A trumpet's mouthpiece needs a socket that holds it by hand pressure alone and passes the air on to the leadpipe. Take the socket's mouth as zero.

- Mouthpiece shank: 1:20 taper on the diameter, 9.7 mm at the tip, tip at 23.5 mm.
- Leadpipe: starts at 25.5 mm, 9.8 mm outside, growing by 0.0175 mm per mm. It is fixed in for good and must be airtight.
- A brace foot, hollowed for a 12 mm cylinder, covers 13.5 to 41.5 mm.

The player pushes with 100 N along the axis, and often twists the mouthpiece to free it. Breath wets the inside and hands the outside. We build 1,000 a year.

A self-holding taper and a permanent pipe joint go into one C360 brass sleeve, 45 mm long. It is turned from 13 mm hexagon bar. The first 8 mm or so keep their flats as a collar, and the rest is turned to the 12 mm that the brace needs.

The bore tapers 1:20 from 10.86 mm, 0.02 mm tighter than the shank, so the mouthpiece wedges about 0.4 mm short of its nominal depth. Behind it, a second taper fits the leadpipe with 0.05 mm on the diameter for solder, over 19.5 mm.

Without friction, 100 N would wedge outwards with 100 / 0.025 = 4,000 N. Over 760 mm² of taper that is 5.3 MPa, or about 35 MPa of hoop stress in the thinnest wall, 0.79 mm behind the collar. A small bead finishes the far end. The sleeve is silver-plated after soldering.

The part in CadQuery (millimetres):

```python
"""Receiver."""

import math

import cadquery as cq

BORE, WALL = 11.7, 0.5
GAP = 0.05                                  # on the diameter, for solder around the leadpipe
SOCKET = 4.5                                # only counts towards the leadpipe's length here
PITCH = 24
INLET_R = 9
MOUTHPIECE, SHANK_TIP, SHANK_TAPER, SHANK_DEPTH = 87.3, 9.7, 1 / 20, 23.5    # standard trumpet shank, 1:20
SHANK_GAP = 2
RECEIVER_X, RECEIVER_LONG, RECEIVER, RECEIVER_HEX, HEX_LONG = -153.5, 45, 12, 13, 8
LEAD_START, LEAD_END, VENTURI = RECEIVER_X + SHANK_DEPTH + SHANK_GAP, 26, 8.8
MAIN_JOINT = 100.5
MAIN_LOWER_X = PITCH + INLET_R
MAIN_UPPER, MAIN_LOWER = MAIN_JOINT - LEAD_END, MAIN_JOINT - MAIN_LOWER_X
LEAD_LAP = MAIN_UPPER - MAIN_LOWER + SOCKET                                  # how far the leadpipe runs on past LEAD_END
LEAD_LONG = LEAD_END + LEAD_LAP - LEAD_START


def shank(z):
    """Diameter of the mouthpiece's shank, z from its rim."""
    return SHANK_TIP + (MOUTHPIECE - z) * SHANK_TAPER


def leadpipe_d(x):
    return VENTURI + 2 * WALL + (BORE - VENTURI) * (x - LEAD_START) / LEAD_LONG


LEAD_SEAT = SHANK_DEPTH + SHANK_GAP

turned = (
    cq.Workplane("XZ")
    .moveTo(13 / 2, 0)
    .lineTo(15 / 2, 1)
    .lineTo(15 / 2, HEX_LONG - 1)
    .lineTo(RECEIVER / 2, HEX_LONG + 0.5)
    .lineTo(RECEIVER / 2, RECEIVER_LONG - 2.2)
    .threePointArc((12.8 / 2, RECEIVER_LONG - 1.2), (RECEIVER / 2, RECEIVER_LONG - 0.2))
    .lineTo(RECEIVER / 2, RECEIVER_LONG)
    .lineTo((leadpipe_d(RECEIVER_X + RECEIVER_LONG) + GAP) / 2, RECEIVER_LONG)
    .lineTo((leadpipe_d(LEAD_START) + GAP) / 2, LEAD_SEAT)
    .lineTo((SHANK_TIP - 0.07) / 2, LEAD_SEAT - 0.5)
    .lineTo((SHANK_TIP - 0.07) / 2, SHANK_DEPTH + 1)
    .lineTo((shank(MOUTHPIECE - SHANK_DEPTH) - 0.02) / 2, 0)
    .close()
    .revolve(360, (0, 0, 0), (0, 1, 0))
)

hexagon = (
    cq.Workplane("XY")
    .workplane(offset=-1)
    .polygon(6, RECEIVER_HEX / math.cos(math.pi / 6))
    .extrude(RECEIVER_LONG + 2)
)

result = turned.intersect(hexagon)
```
